- Turns a pipe cutter's guide inward, so that its fingers press on the pipe and square the tool.
- Datum: axis of the guide's 10 mm pin, in the wheel plane.
- Room: a pocket 17 mm high round the pin, inside the slide.
- One end bears on the slide's wall at about (22, −15), the other on the guide's bridge at about (20, 21).
- Moment wanted: about 1.7 N m when the guide has yielded 5°, and 2.0 N m at 10°.
- The guide yields up to 20° in work and 29° at its stop, carrying the second end away from the first.
- It can be preloaded with hand tools at assembly.
- Mud and water get in. 6,000 a year.

A moment about a pin, in a low pocket, calls for a torsion coil round that pin. I bend it from 3 mm spring steel wire with two straight legs, 26.5 and 29 mm long, which reach the slide's wall and the guide's bridge.

The coil is 16 mm in mean diameter with 3.75 turns. It stands about 15 mm high and fits the 17 mm pocket. With a share of the legs, 4.12 turns are active, and the rate is 206,000 × 3⁴ / (64 × 16 × 4.12) = 3,960 N mm per radian, or 69 N mm per degree. Wound up by 20° at assembly, it gives 1.7 N m at 5° of yield and 2.1 at 10°. Bent with both ends already on their seats, it would have no preload and give only 5 × 69 = 345 N mm, or 0.3 N m, at 5°. So the model shows the free shape, with the second leg set back by 20° toward the first, from the 60° heading of its seat to 40°.

Yielding winds the coil tighter. Its inside is 13 mm across when free and 12.4 at the stop, so it does not seize on the 10 mm pin. At the 29° stop the moment is 3.4 N m and the wire sees a nominal 1,280 MPa, and more on the inside of the coil, which asks for high-strength wire.

The model, in FreeCAD:

```python
"""Guide spring. Torsion spring, drawn free. The origin is on the coil's axis, which once fitted lies 1.4 mm from the pin's axis, toward -X."""

from math import cos, radians, sin

import FreeCAD as App
import Part
from FreeCAD import Vector

WIRE, COIL_R, COIL_PITCH, COILS = 3, 8, 3.1, 4
FIXED_HEADING, FIXED_LEG, MOVING_HEADING, MOVING_LEG = 130, 26.5, 40, 29  # assembly winds the moving leg up to a heading of 60
COIL_ANGLE = 360 * COILS + MOVING_HEADING - FIXED_HEADING
COIL_H = COIL_PITCH * COIL_ANGLE / 360


def polar(r, angle):
    return Vector(r * cos(radians(angle)), r * sin(radians(angle)), 0)


coil = Part.makeHelix(COIL_PITCH, COIL_H, COIL_R)
coil.translate(Vector(0, 0, -COIL_H / 2))
coil.rotate(Vector(0, 0, 0), Vector(0, 0, 1), FIXED_HEADING - 90)

path = coil.Edges[0]
start = path.FirstParameter
circle = Part.Circle(path.valueAt(start), path.tangentAt(start), WIRE / 2)
circle.XAxis = polar(1, FIXED_HEADING - 90)  # the seam runs along the outside of the coil, clear of where the legs touch it
profile = Part.Wire([circle.toShape()])
spring = Part.Wire(coil.Edges).makePipeShell([profile], True, True)

ends = [f for f in spring.Faces if isinstance(f.Surface, Part.Plane)]
fixed = min(ends, key=lambda f: f.CenterOfMass.z)
moving = max(ends, key=lambda f: f.CenterOfMass.z)
fixed_leg = fixed.extrude(polar(-FIXED_LEG, FIXED_HEADING))
moving_leg = moving.extrude(polar(MOVING_LEG, MOVING_HEADING))

result = spring.fuse(fixed_leg).fuse(moving_leg)
Part.show(result)
```
